Design the live rear body of a robot's MIG torch. It takes 350 A, wire and gas from the torch cable, and sits inside an insulated clamp. 400 a year.

Zero is the front face, where a collision sensor plugs in; count backward.
- Sensor: insulated spigot, 16 diameter and 16 long, with an O-ring in its end face, which seals on the socket's floor; its 44 mm collar bears on the face. A 4 mm key pin at radius 14, standing out 3, stops it turning. It needs locking, 8 behind the face, on a flat that lies a quarter turn clockwise from the key, seen from the front.
- Jumper: current leaves through an M8 lug, 19.5 across, on the side opposite that flat, at 11.
- Insulating sleeve: 32 bore, from 22 to 56, with its front against a shoulder.
- Ceramic pin, 6 mm, at 40, in line with the key: it holds the torch lengthwise and against turning, and must enter 5.5.
- Cable nut: M24 x 1.5, thread from 61 to 70; its end must seat on live metal at 58.
- A 4 mm wire liner passes through, with gas around it.

Three hundred and fifty amps, fine threads and many drilled features suit free-cutting brass C360. It is turned in one piece, so there is no inner joint to heat up.

The thinnest current path is the relief behind the M24 thread, 21.8 mm outside and 8 inside. That is 323 mm², or 1.1 A/mm². The 8 mm bore leaves room for gas round the liner.

The shank is 32.06 mm, a light press in the insulating sleeve, and the 42 mm head forms its shoulder. The shank's rear end is bare brass, where the cable nut seats.

In front, a 16 mm socket takes the sensor's spigot. An M6 set screw locks it at 8 mm, and a reamed hole, 0.02 mm tight, keeps the key pin. Opposite the set screw, a milled seat gives the lug flat contact, with an M8 thread in its middle. The seat is a flat milled straight across the head, 20 mm wide and 18.5 mm from the axis. In a round 20 mm seat the lug's tongue, which runs out sideways to its cable, would ride on up to 2.4 mm of brass.

The part in OpenSCAD (millimetres):

```openscad
// Torch body. Z points forward along the torch; the front face, the brief's zero, lies at z = 82.

$fn = 96;
eps = 0.01;

LEAD_IN = 0.5;
DRILL_POINT = 0.3;  // of the diameter, at 118 degrees
GRIP = 0.02;
SMALL_DOWEL_D = 4;
SMALL_DOWEL_LENGTH = 12;
CLAMP_SPAN = [28, 56];
SHANK = 32;
INSULATOR_COLLAR = [46, 4];
TORCH_PIN_D = 6;
TORCH_PIN_DEEP = 5.5;
SENSOR_SPAN = [82, 124];
TORCH_HEAD = 42;

// for the sensor's two spigots: one plugs in here, the other into the neck block, the live part beyond the sensor
SOCKET_D = 16;
SOCKET_DEEP = 16;
SOCKET_KEY = 14;
SOCKET_KEY_OUT = 3;
SOCKET_LUG = 18.5;

NUT_END = CLAMP_SPAN[0] - INSULATOR_COLLAR[1];

start = NUT_END;
end = SENSOR_SPAN[0];
nut_d = 24;
bore_d = 8;
relief_d = 21.8;


// A turned section, as (radius, z). Every free corner is chamfered.
module section() {
    c = LEAD_IN;
    nut = nut_d / 2;
    shank = (SHANK + 0.06) / 2;
    head = TORCH_HEAD / 2;
    socket = SOCKET_D / 2;
    bore = bore_d / 2;
    back = start - 12;
    collar = CLAMP_SPAN[1] + INSULATOR_COLLAR[1];
    floor_z = end - SOCKET_DEEP;

    polygon([
        [nut - c, back], [nut, back + c],
        [nut, start],
        [shank - c, start], [shank, start + c],
        [shank, collar],
        [head - c, collar], [head, collar + c],
        [head, end - c], [head - c, end],
        [socket + c, end], [socket, end - c],
        [socket, floor_z],
        [bore + c, floor_z], [bore, floor_z - c],
        [bore, back + c], [bore + c, back]
    ]);
}

// A reamed blind hole, down from the origin, with its pilot and drill point.
module ream(diameter, depth) {
    pilot = diameter - 0.2;
    r = round(pilot * 10) / 20;
    rotate_extrude()
        polygon([
            [0, eps], [diameter / 2, eps],
            [diameter / 2, -depth], [r, -depth],
            [r, -depth - 1], [0, -depth - 1 - DRILL_POINT * 2 * r]
        ]);
}

// A hole down from the origin.
module hollow(diameter, depth) {
    translate([0, 0, -depth])
        cylinder(d = diameter, h = depth + eps);
}

// A key clocks the sensor's spigot, a set screw locks it, and the jumper's lug lies opposite.
module sensor_socket() {
    // key
    translate([0, SOCKET_KEY, 0])
        ream(SMALL_DOWEL_D - GRIP, SMALL_DOWEL_LENGTH - SOCKET_KEY_OUT);

    // set screw
    translate([TORCH_HEAD / 2, 0, -SOCKET_DEEP / 2])
        rotate([0, 90, 0])
            hollow(6, (TORCH_HEAD - SOCKET_D) / 2 + 1);

    translate([-SOCKET_LUG, 0, -11]) {
        // seat of the lug, open at both ends, for the lug's tongue
        translate([-3, -TORCH_HEAD / 2, -10])
            cube([3, TORCH_HEAD, 20]);

        // lug
        rotate([0, -90, 0])
            hollow(8, SOCKET_LUG - SOCKET_D / 2 + 1.5);
    }
}

module torch_body() {
    difference() {
        rotate_extrude()
            difference() {
                section();
                // thread relief
                translate([relief_d / 2, start - 3])
                    square([2, 3]);
            }

        // torch pin
        translate([0, SHANK / 2 + 0.5, (CLAMP_SPAN[0] + CLAMP_SPAN[1]) / 2])
            rotate([-90, 0, 0])
                ream(TORCH_PIN_D, TORCH_PIN_DEEP + 0.5);

        translate([0, 0, end])
            sensor_socket();
    }
}

torch_body();
```
